A toggle shuts the comb of a sack gripper. A cylinder's rod moves a sliding piece along a guide, and two links run from that piece to the comb's crank. Design the sliding piece; the axis of the links' pin is the datum.

- Links: one on each side, 21 mm apart inside. Their 10 mm pin turns in a bush 12 mm outside and 20 mm long.
- Guide: hard-anodised aluminium with a T-slot above the pin. The slot is 48 mm wide, from 12.45 to 19.55 mm up; its mouth below is 35 mm wide.
- Rod: M10 thread, 16 mm long, level with the pin. Its shoulder stands 32 mm from the pin.
- Stroke: 80 mm at up to 150 mm/s, unlubricated, in dust.
- Load: 680 N from the rod; about 2 kN upward from the links when shut.
- The rod must see no side load.
- Quantity: 4,000 a year.

The guide has to take the links' push, so the piece is a T. Its head, 47 × 7 mm, fills the slot with 0.1 mm of play in height and 1 mm in width. The stem is 20 mm wide, which leaves 0.5 mm to each link, and 25 mm high.

The piece is 46 mm long, from 14 mm behind the pin to 32 mm ahead, where it meets the rod's shoulder. The links' force thus falls within the head's length and cannot tip it. With 2 kN upward, the head presses the slot's roof with about 1 MPa on average. The pin lies 9 mm behind the head's middle, so the pressure rises to 2 MPa at the rear edge: 2 × 2000 / (3 × 14 × 47). That is still low, and comes only when the comb is shut, so the piece can run dry.

I choose C360 brass because it slides on hard anodising without seizing and mills quickly. The T is milled from flat bar. A 12 mm hole is reamed across the stem for the bush, and an M10 thread 19 mm deep takes the rod. Both lie on one axis height, so the rod pulls straight through the pin.

The model, in build123d:

```python
"""Slider."""

import math
from typing import NamedTuple
from build123d import *

X = Vector(1, 0, 0)
Y = Vector(0, 1, 0)
CUT = Mode.SUBTRACT
PITCH = {3: 0.5, 4: 0.7, 5: 0.8, 6: 1, 8: 1.25, 10: 1.5, 12: 1.75, 16: 2, 20: 2.5, 24: 3}


def facing(way, x=0, y=0, z=0):
    """The plane through a point that looks along a way."""
    return Plane(origin=(x, y, z), x_dir=Y if abs(way.X) > 0.99 else X - way * way.X, z_dir=way)


class Holes(NamedTuple):
    """Like holes that go into a face. kind: plain, tapped, threaded (right through), reamed, or pin (reamed to its drill's point); sink: a counterbore's diameter and depth."""
    at: Plane
    spots: list
    d: float
    depth: float
    kind: str = "plain"
    sink: tuple = (0, 0)

    def seats(self, above=0):
        return [Location(self.at) * Pos(u, v, above - self.sink[1]) for u, v in self.spots]

    def places(self):
        return [self.at.from_local_coords((u, v, 0)) for u, v in self.spots]


LEVER_T = 20
TOGGLE_BUSH = 12
SLIDER = (-14, 32, 25)
SLIDER_HEAD = (47, 7)


def outline(points, at=Plane.XY):
    """A closed outline of straight lines; a third number rounds that corner."""
    with BuildSketch(at) as sketch:
        with BuildLine():
            Polyline(*[p[:2] for p in points], close=True)
        make_face()
        for p in points:
            if len(p) > 2:
                fillet(sketch.vertices().sort_by_distance((*p[:2], 0))[0], p[2])
    return sketch.sketch


def spin(points, at=Plane.XY, mode=Mode.ADD):
    """Revolves a profile (radius, height) about a plane's normal."""
    revolve(outline(points, Plane(origin=at.origin, x_dir=at.x_dir, z_dir=-at.y_dir)), Axis(at.origin, at.z_dir), mode=mode)


def slab(a, b, low, high, at=Plane.XY, r=0, spots=((0, 0),), mode=Mode.ADD, taper=0):
    with BuildSketch(at.offset(low)) as sketch:
        with Locations(*spots):
            RectangleRounded(a, b, r) if r else Rectangle(a, b)
    extrude(sketch.sketch, high - low, dir=at.z_dir, mode=mode, taper=taper)


def core_drill(m):
    return round(m - PITCH[m] + 0.01, 1)


def drilled_depth(holes):
    """How far the drill's full diameter goes."""
    return holes.depth + {"tapped": 2 * PITCH.get(holes.d, 0), "reamed": 2}.get(holes.kind, 0)


def drill(*patterns):
    for h in patterns:
        r, deep = h.d / 2, drilled_depth(h)
        small = {"tapped": core_drill(h.d) / 2 if h.d in PITCH else r, "reamed": r - 0.1}.get(h.kind, r)
        mouth = [(h.sink[0] / 2, 0.5), (h.sink[0] / 2, -h.sink[1]), (r, -h.sink[1])] if h.sink[0] else [(r, 0.5)]
        end = [(small, -h.depth), (small, -deep)] if deep > h.depth else []
        point = small * math.tan(math.radians({"tapped": 20, "reamed": 20, "pin": 31}.get(h.kind, 0)))
        with BuildPart() as tool:
            spin([(0, 0.5), *mouth, (r, -h.depth), *end, (0, -deep - point)])
        add([Location(h.at) * Pos(u, v) * tool.part for u, v in h.spots], mode=CUT)


SLIDER_HOLES = [Holes(facing(Y, y=LEVER_T / 2), [(0, 0)], TOGGLE_BUSH, LEVER_T, "reamed"), Holes(facing(X, SLIDER[1]), [(0, 0)], 10, 19, "tapped")]

with BuildPart() as part:
    slab(LEVER_T, SLIDER[2], *SLIDER[:2], facing(X))
    slab(*SLIDER_HEAD, *SLIDER[:2], facing(X), spots=[(0, (SLIDER[2] + SLIDER_HEAD[1]) / 2)])
    drill(*SLIDER_HOLES)

result = part.part
```
